- The hour scale of a sundial, tilted by hand. Datum: its centre on the upper face; y is north.
- The shadow comes from a 3 mm blade on the noon line. Its edge rises northwards at 60° to the face, from a point 4.5 mm above y = -22.5. The shortest noon shadow ends 37.4 mm from the centre. Sixteen hours are needed.
- The blade turns in two posts, 5.5 mm across with 3 mm stems, at y = 19 and -33.
- Its heel, y = -15 to -7, swings to 0.72 mm below the face and must be stopped when the blade is upright.
- A hinge leaf, 20.5 x 10 mm, is fixed beneath by M2 screws at (±6.5, 40.5).
- An upright arc, inner face at x = 45, crosses the plate between y = -10 and 3.
- A compass below, 62 mm across, must stay visible.
- 1,200 a year.

The compass must show through, so the plate is a ring, 95 mm outside and 72 mm inside, with curved ribs for the north post and the heel, and a tab for the south post. It is C260 brass sheet, 1.5 mm thick, engraved 0.3 mm deep and cut in one laser set-up, so scale and outline agree.

Each hour line follows its shadow: tan A = sin 60° x tan(15° x hours from noon), measured from where the shadow edge meets the face. The lines start at 36.4 mm, so the shortest noon shadow still reaches them by 1 mm.

A groove 5 mm wide and 0.9 mm deep crosses the south rib. The heel swings into it without touching the floor, and its west wall, 1.5 mm from the noon line, stops the blade square. The groove and the holes for posts and leaf are machined in one set-up, because together they decide whether noon is true. 

The east rim is cut back to a 43.7 mm radius to clear the arc.

The part in FreeCAD (millimetres):

```python
"""Hour plate. Not finished: the cut outline, without holes, groove or engraving."""

from math import acos, copysign, cos, degrees, hypot, radians, sin, tan
import FreeCAD as App
import Part
from FreeCAD import Vector

LINE_W, LINE_DEPTH = 0.3, 0.3  # engraving
ROPE_R, ROPE_PITCH = 1.1, 1.5  # each strand of the engraved rope is a half circle
PLATE_T = 1.5
PLATE_R = 47.5
PLATE_IN = 36
RIB_Y, RIB_BLEND, RIB_BORDER, RIB_PLAIN = 38.5, 0.6, 0.8, 3  # the ribs' middles stay plain for post and heel
RIBS = ((RIB_Y, 22, 5.3), (-RIB_Y, 31.5, 5.8))  # centre, outer radius, width
PADS = {19: (6, 7, 1.5), -10: (8.5, 8.5, 1), -33.5: (8.5, 10.5, 0.5)}  # under the posts and the heel; y: width, length, corner
LEAF_HOLE, STEM_HOLE = 2.1, 3.1  # drilled close in one set-up with the stop, to keep hinge and gnomon true to the noon line
NOTCH_R, NOTCH_Y = 43.7, (-11.5, 7.5)
HOUR_RINGS, HOUR_START, SCALE_END = (37.6, 43.2, 46.7), 36.4, 160
TRACK_R, TRACK_MARK, TRACK_STEP, DASH_R, DASH_L = 45.4, 1, 2.75, 44.2, 1.5
ARROW_TIP, ARROW_L, ARROW_W = 39, 1.5, 0.9
POST_Y = (19, -33)
AXIS_H = 4.5
BLADE_T = 3
STYLE, STYLE_Y = 60, -22.5  # shadow edge: angle to the plate, start on the axis about which the blade turns
STOP_W, STOP_DEPTH = 5, 0.9  # the heel swings freely into a groove across the south rib, whose west wall stops the blade square
HEEL_Y = (-15, -7)
LEAF_SCREWS = [(x, 40.5) for x in (-6.5, 6.5)]

ORIGIN, UP = Vector(0, 0, 0), Vector(0, 0, 1)


def polar(r, angle):
    return r * cos(radians(angle)), r * sin(radians(angle))


def disc(r, x=0, y=0):
    """A cylinder through the plate's thickness."""
    return Part.makeCylinder(r, PLATE_T, Vector(x, y, -PLATE_T))


def polygon(points):
    return Part.Face(Part.makePolygon([*points, points[0]]))


def upright(body):
    """The vertical edges."""
    return [e for e in body.Edges if abs(e.tangentAt(e.FirstParameter).z) > 0.99]


def corners_on(body, r):
    """Where the ribs and the tab meet the circle of radius r."""
    return [e for e in upright(body)
            if abs(hypot(e.CenterOfMass.x, e.CenterOfMass.y) - r) < 0.01 and abs(e.CenterOfMass.y) > 1]


def crossing(start, way, centre, r):
    """Where a line from start leaves the circle of radius r about centre."""
    to_centre = Vector(*centre) - start
    along = to_centre.dot(way)
    return start + way * (along + (r ** 2 - to_centre.Length ** 2 + along ** 2) ** 0.5)


def shadow(hours, r):
    """Where the shadow crosses radius r of the plate: tan A = sin(style) x tan(15 deg x hours from noon)."""
    h = radians(15 * hours)
    side = 0 if hours % 6 == 0 else copysign(BLADE_T / 2, sin(2 * h))  # which of the blade's two edges casts it
    foot = Vector(side, STYLE_Y - AXIS_H / tan(radians(STYLE)), 0)
    return crossing(foot, Vector(sin(radians(STYLE)) * sin(h), cos(h), 0).normalize(), (0, 0), r)


def stroke(a, b, w0=LINE_W, w1=LINE_W):
    """Corners of an engraved mark from a to b."""
    side = (b - a).normalize().cross(UP) * 0.5
    return [a + side * w0, b + side * w1, b - side * w1, a - side * w0]


def strands(r, start, end):
    """The angles at which a rope's strands stand along an arc."""
    n = round(radians(end - start) * r / ROPE_PITCH)
    return [start + (end - start) * k / n for k in range(n + 1)]


def along_rib(y, r, clear, to):
    """Two arcs on a rib, from clear beside the noon line to the plate's circle of radius to, each as (radius, start, end, centre)."""
    middle, near, far = copysign(90, -y), degrees(clear / r), degrees(acos((y ** 2 + r ** 2 - to ** 2) / (2 * abs(y) * r)))
    return [(r, middle - far, middle - near, (0, y)), (r, middle + near, middle + far, (0, y))]


def arrow(hours):
    """Shaft and head of a half hour's mark, each as (from, to, width, width)."""
    tip, tail = shadow(hours, ARROW_TIP), shadow(hours, HOUR_RINGS[1])
    return [(tip, tail, LINE_W, LINE_W), (tip, tip + (tail - tip).normalize() * ARROW_L, LINE_W, ARROW_W)]


HOURS = [(shadow(h, HOUR_START), shadow(h, HOUR_RINGS[1]), 2 * LINE_W, 2 * LINE_W) for h in range(-8, 9)]
HALF_HOURS = [mark for h in range(-9, 9) if h not in (-1, 0) for mark in arrow(h + 0.5)]  # the leaf screws take the two beside noon
PLATE_LINES = [*[(r, 90 - SCALE_END, 90 + SCALE_END) for r in HOUR_RINGS],
               *[arc for y, r, width in RIBS for inset in (RIB_BORDER, width - RIB_BORDER) for arc in along_rib(y, r - inset, RIB_PLAIN, HOUR_RINGS[0])]]
RIB_ROPES = [arc for y, r, width in RIBS for arc in along_rib(y, r - width / 2, RIB_PLAIN + ROPE_R, PLATE_IN)]
TRACK = [a for a in (90 + k * TRACK_STEP for k in range(-56, 57))
         if abs(a) > 90 or not NOTCH_Y[0] - 1 < polar(TRACK_R, a)[1] < NOTCH_Y[1] + 1]


def ring(r, start=0, end=360, centre=(0, 0)):
    """An engraved circle or arc."""
    r0, r1 = r - LINE_W / 2, r + LINE_W / 2
    section = polygon([Vector(r0, 0, -LINE_DEPTH), Vector(r1, 0, -LINE_DEPTH), Vector(r1, 0, 0), Vector(r0, 0, 0)])
    return section.revolve(ORIGIN, UP, end - start).rotated(ORIGIN, UP, start).translated(Vector(*centre, 0))


def rope(r, start, end, centre):
    strand = ring(ROPE_R, 0, 180, (r, 0))
    return [strand.rotated(ORIGIN, UP, a).translated(Vector(*centre, 0)) for a in strands(r, start, end)]


finished = True

openings = disc(PLATE_IN)
for y, r, width in RIBS:
    openings = openings.cut(disc(r, 0, y).cut(disc(r - width, 0, y)))
for y, (width, length, corner) in PADS.items():
    pad = Part.makeBox(width, length, PLATE_T, Vector(-width / 2, y - length / 2, -PLATE_T))
    openings = openings.cut(pad.makeFillet(corner, upright(pad)))
openings = openings.removeSplitter()
openings = openings.makeFillet(RIB_BLEND, corners_on(openings, PLATE_IN))

notch = Part.makeBox(PLATE_R + 1 - PLATE_IN, NOTCH_Y[1] - NOTCH_Y[0], PLATE_T, Vector(PLATE_IN, NOTCH_Y[0], -PLATE_T))
plate = disc(PLATE_R).cut(notch).fuse(disc(NOTCH_R)).removeSplitter().cut(openings)

if finished:
    plate = plate.cut([disc(LEAF_HOLE / 2, x, y) for x, y in LEAF_SCREWS])
    plate = plate.cut([disc(STEM_HOLE / 2, 0, y) for y in POST_Y])

    lines = [ring(*line) for line in PLATE_LINES] + [strand for arc in RIB_ROPES for strand in rope(*arc)]
    plate = plate.cut(lines).removeSplitter()

    marks = [polygon(stroke(*mark)).extrude(Vector(0, 0, -LINE_DEPTH)) for mark in HOURS + HALF_HOURS]
    plate = plate.cut(marks).removeSplitter()

    for r, (width, length) in ((TRACK_R, (TRACK_MARK, TRACK_MARK)), (DASH_R, (LINE_W, DASH_L))):
        mark = Part.makeBox(width, length, LINE_DEPTH, Vector(r - width / 2, -length / 2, -LINE_DEPTH))
        plate = plate.cut([mark.rotated(ORIGIN, UP, a) for a in TRACK])

    plate = plate.cut(Part.makeBox(STOP_W, -HEEL_Y[0], STOP_DEPTH, Vector(-BLADE_T / 2, HEEL_Y[0], -STOP_DEPTH)))

result = plate.removeSplitter()
Part.show(result)
```
